Ten batteries in an open steel drawer stay live at 120 V when the drawer is carried. Their terminals need a cover that a technician can take off by hand and put back.

Datum: the drawer's middle, z from under its floor (mm).
- Inside of the drawer: 198.4 wide, 522.6 long; its side walls are 1.2 thick.
- Slots in both side walls: 21 long, centred at y 0 and ±190, open from z 104 to 105.4.
- Highest bare metal of the terminals: z 99.6.
- The corner at +x, +y holds no battery over about 45 × 67 mm; the fuse and the plug sit there, well below the cover.
- The drawer slides in a close channel, so nothing may stand out past its sides or above z 111.
- A 12 mm finger must reach no live metal, even when it presses on the cover.
- Flame-retardant; 6,000 a year.

The cover must insulate and bend, so it is a flat 1 mm sheet of flame-retardant polycarbonate, cut on a steel-rule die. No mould is needed.

The sheet is 198 × 521.6 mm, 0.2 mm clear at each side and 0.5 mm at each end. Six tabs, 20 mm long, reach through the side slots and end flush with the drawer's outer faces, so they can't catch in the channel. A seventh rests in a notch in the +y end wall, and ends flush too.

To go in, the sheet must get 2.4 mm narrower. Bowing it up about 13 mm in the middle does that, and strains the surface by only 0.13 %, so it springs flat again each time.

A plain sheet couldn't be taken off by hand: its edges lie 0.2 to 0.5 mm from walls that stand higher, and there is nothing to grip. So it has a flat loop of 20 mm flame-retardant tape, through two slits 21 × 1 mm in the middle of the -y end, 30 and 40 mm in from the edge. The tape is 0.5 mm thick and its ends are sewn together. The loop is 25 mm long and folds flat towards that edge, below z 107, so it trails as the drawer slides in. A pull on it bows the sheet right beside the end tabs and frees them.

It lies 4.4 mm above the terminals. Over the batteries a firm finger pushes it down onto them, which is acceptable: the sheet itself is the insulation, and it stays between finger and metal.

The corner without a battery sets the places of the tabs, since nothing backs the sheet there. With end tabs at y ±190 it would run 61 mm past the last one. That leaves a flap about 36 mm deep on a 76 mm root, which 10 N at the tip bends down by about 16 mm; a harder push can let the finger past the edge to live metal. So the end tabs are at y ±235, which cuts the overhang to 16 mm.

They alone would leave the end edge free over 46 mm, from the battery to the side wall, and 10 N there would still bend it down by about 6 mm. The seventh tab, at x 66 to 86, holds it up. What is left between the two tabs is a flap 10 mm deep on a 21 mm root, and 10 N at its tip bends it by only 16 × (10/36)³ × 76/21 = 1.2 mm. Along the side wall 31 mm of edge stays free between battery and tab; there the closed fuse holder, 12 mm below, stops a finger.

The drawer must suit, and its designer is asked for two changes: the four end slots move from y ±190 to ±235, where the side walls are still straight, and the +y end wall gets a notch 21 mm wide, centred at x 76 and open at the top, down to z 104. The sheet doesn't fit a drawer without them.

CAD program (CadQuery, mm):

```python
"""Tray lid: the drawer's cover. z = 0 is its underside, which lies at z 104 in the drawer."""

import cadquery as cq

T = 1.2
BLOCK_W = 65
BLOCK_L = 151
TRAY_W = 3 * BLOCK_W + 2 * T + 3.4
TRAY_L = 3 * BLOCK_L + BLOCK_W + 2 * T + 4.6
LID_T = 1
LID_TAB = 20
LID_TAB_Y = (-235, 0, 235)  # the drawer's slots must match
END_TAB_X = 76  # rests in the end wall's notch, at the corner without a battery
LOOP_SLIT = (21, 1)  # for a pull loop of 20 mm tape
LOOP_Y = (-231, -221)

result = (
    cq.Workplane("XY")
    .rect(TRAY_W - 2 * T - 0.4, TRAY_L - 2 * T - 1)
    .extrude(LID_T)
    .pushPoints([(0, y) for y in LID_TAB_Y])
    .rect(TRAY_W, LID_TAB)
    .extrude(LID_T)
    .pushPoints([(END_TAB_X, (TRAY_L - LID_TAB) / 2)])
    .rect(LID_TAB, LID_TAB)
    .extrude(LID_T)
    .pushPoints([(0, y) for y in LOOP_Y])
    .rect(*LOOP_SLIT)
    .cutBlind(LID_T)
)
```
